The output shaft of a micro servo needs its upper bearing. The shaft's ground journal is 3.29 mm across and swings 60° each way at up to 857 degrees a second, in grease. Stalled against its stop, the shaft loads this bearing with up to 42 N sideways, and a pull on the arm must be held here too.

Measure from the seat's lower face. The seat is a reamed 3.98 mm hole, 1.1 mm high, in a glass-filled plastic tower. The bearing goes in from below, and the shaft follows the same way. A 4.1 mm collar on the shaft comes up to 0.45 mm below the face and needs some end play. Two stop blocks stand beside it, 2.3 mm from the axis. An arm sweeps 1.25 mm above the face. We build 30,000 servos a year, with one such bearing in each.

Between a 3.29 mm journal and a 3.98 mm seat there is only a thin ring, which rules out a ball bearing. A phosphor bronze bush fits, with a wall of 0.35 mm. The load is 42 N on 3.3 x 1.2 mm, about 11 MPa, which is moderate for greased bronze.

The bore is 3.30 mm, for 0.01 of running play. The body is 4.00 mm, so it presses into the plastic by 0.02. It is turned, and body and bore are cut in one holding so that they share an axis.

A flange under the seat takes the pull of the arm, so the press fit doesn't have to. It is 4.4 mm across, which clears the stop blocks by 0.1 mm. At 0.3 mm thick it leaves the collar 0.15 mm of end play. The bore has a 0.2 mm lead-in below for the shaft, and the body's upper edge a 0.1 mm one for the seat.

The model, in build123d:

```python
"""Output bush. The flange's underside lies on z = 0, and the seat's lower face is at z = 0.3."""

from build123d import *

UP = (Align.CENTER, Align.CENTER, Align.MIN)
LEAD_IN = 0.1
WIDE_LEAD_IN = 0.2
BUSH_BORE, BUSH_D, BUSH_L, FLANGE_D, FLANGE_T = 3.3, 4, 1.1, 4.4, 0.3


def rims(part, z, d):
    """The circular edges of diameter d at height z."""
    return [e for e in part.edges().filter_by(GeomType.CIRCLE) if abs(e.arc_center.Z - z) < 1e-3 and abs(2 * e.radius - d) < 0.08]


with BuildPart() as bush:
    Cylinder(FLANGE_D / 2, FLANGE_T, align=UP)
    Cylinder(BUSH_D / 2, FLANGE_T + BUSH_L, align=UP)
    Hole(BUSH_BORE / 2)
    chamfer(rims(bush, FLANGE_T + BUSH_L, BUSH_D), LEAD_IN)
    chamfer(rims(bush, 0, BUSH_BORE), WIDE_LEAD_IN)

result = bush.part
```
